- Surrounds the emitting tip of an electron gun and draws electrons from it through a small central hole.
- Datum: the lower face of the gun's insulator, on the gun's axis; sizes count downwards.
- It hangs on a metal collar 28 mm across, whose end is at 8 mm. The collar also brings the voltage. Two 4.2 mm holes through its wall, opposite each other at 2.5 mm, let a key in to the tip's screws; this part's screws must miss them.
- The tip ends at 18 mm and may stand up to 0.2 mm off the collar's axis. The hole must be set under it.
- An earthed anode begins at 34 mm, and the earthed chamber wall is 50 mm from the axis. The part is at up to 30 kV against both; the average field may reach 2.5 kV/mm.
- The space round the tip must be pumped to 1e-9 mbar, through more than the beam hole.
- It comes off whenever the tip is changed. The gun is baked at 150 °C.
- Only its own weight loads it. Make 100 a year.

At 30 kV this part's outside matters as much as its hole. It is a cup turned from molybdenum, which is non-magnetic and gives off little gas when baked.

- The lower face is at 22 mm, 12 mm from the earthed anode: 30/12 = 2.5 kV/mm. The lower edge is rounded to 6 mm and the upper to 2 mm, as sharp edges would raise the field locally. The 7 mm thick lower wall makes room for the large radius. Sharp outer edges on the eleven holes would raise it too, so these are rounded to 0.3 mm and polished.
- The 28.4 mm bore leaves 0.2 mm all round the collar, and a ledge meets the collar's end. Four M3 holes take screws that shift the 1.5 mm beam hole under the tip and hold the cup. The wall there is 2.8 mm, so 3 mm set screws end about flush. One may stand 0.2 mm proud once the cup is shifted, so their outer ends, plain as bought, must be rounded to 0.3 mm and polished too before they are fitted. Nothing sets the cup's angle on the collar: it must be put on with each of the collar's two holes midway between two screws, 11 mm from either, centre to centre.
- Six 6 mm vents give 6 × 28 = 170 mm² for pumping, against 1.8 mm² through the beam hole.
- The floor is 1 mm thick and lies 3 mm below the tip.

The part in OpenSCAD (millimetres):

```openscad
// Extraction anode. z = 0 is the insulator's lower face and z points up, so sizes below it are negative.

$fn = 96;

eps = 0.1;

PINS_AT = [[-2.1, 0, -4], [2.1, 0, -4], [0, 7, -8]];
EXTRACTOR_D = 34;
EXTRACTOR_DROP = 22;
EXTRACTOR_BORE = 20;
EXTRACTOR_HOLE = 1.5;
EXTRACTOR_EDGE = 0.3;  // rounds the outer edges of all holes, which are then polished
EXTRACTOR_VENTS = [6, 6, -12.5];  // vents: count, diameter, height
ANODE_COLLAR_D = 28;
ANODE_PLAY = 0.2;

rim = EXTRACTOR_D / 2;
seat = ANODE_COLLAR_D / 2 + ANODE_PLAY;
room = EXTRACTOR_BORE / 2;
hole = EXTRACTOR_HOLE / 2;
edge = EXTRACTOR_EDGE;
face = -EXTRACTOR_DROP;
ledge = PINS_AT[2][2];

count = EXTRACTOR_VENTS[0];
vent = EXTRACTOR_VENTS[1];
z = EXTRACTOR_VENTS[2];

// Points on an arc of radius r about (u, v), from angle a0 to a1.
function arc(u, v, r, a0, a1, steps = 24) =
    [for (i = [0:steps]) let (a = a0 + (a1 - a0) * i / steps)
        [u + r * cos(a), v + r * sin(a)]];

// A place r from the beam whose z axis points away from it.
module radial(angle, z, r = 0) {
    rotate([0, 0, angle])
        translate([r, 0, z])
            rotate([0, 90, 0])
                children();
}

// A hole of diameter d along z, from z0 out through the cup's side. A ball rolled round its mouth rounds the outer edge.
module side_hole(d, z0) {
    sides = 48;
    steps = 6;
    mouth = d / 2 + edge;
    reach = rim + eps / 20 - edge;  // from the cup's axis to the ball's centre; a trace more than flush, for a clean cut
    ring = [for (k = [0:sides - 1]) [cos(k * 360 / sides), sin(k * 360 / sides), 0]];
    points = concat(
        [for (p = ring) p * d / 2 + [0, 0, z0]],
        [for (i = [0:steps], p = ring)
            let (ball = [mouth * p[0], mouth * p[1], sqrt(pow(reach, 2) - pow(mouth * p[1], 2))],
                 way = [0, ball[1], ball[2]] / reach * sin(90 * i / steps) - p * cos(90 * i / steps))
            ball + edge * way / norm(way)],
        [for (p = ring) p * mouth + [0, 0, rim + eps]]
    );
    top = len(points) - sides;
    polyhedron(points, concat(  // all triangles, which stay flat at any angle
        [for (k = [1:sides - 2]) [0, k, k + 1]],
        [for (k = [1:sides - 2]) [top, top + k + 1, top + k]],
        [for (i = [0:steps + 1], k = [0:sides - 1], upper = [true, false])
            let (a = i * sides + k, b = i * sides + (k + 1) % sides)
            upper ? [a, a + sides, b + sides] : [a, b + sides, b]]
    ));
}

module anode() {
    difference() {
        rotate_extrude()
            polygon(concat(
                [[seat, 2]],
                arc(rim - 2, 0, 2, 90, 0),
                arc(rim - 6, face + 6, 6, 0, -90),
                arc(hole + edge, face + edge, edge, -90, -180, 6),
                [[hole, face + 1], [room, face + 1],
                 [room, ledge], [seat, ledge]]
            ));

        for (k = [0:count - 1])
            radial(k * 360 / count, z)
                side_hole(vent, room - 2);

        // clamp holes, 45 degrees from the collar's own two holes
        for (a = [45:90:315])
            radial(a, -3)
                side_hole(3, ANODE_COLLAR_D / 2);
    }
}

anode();
```
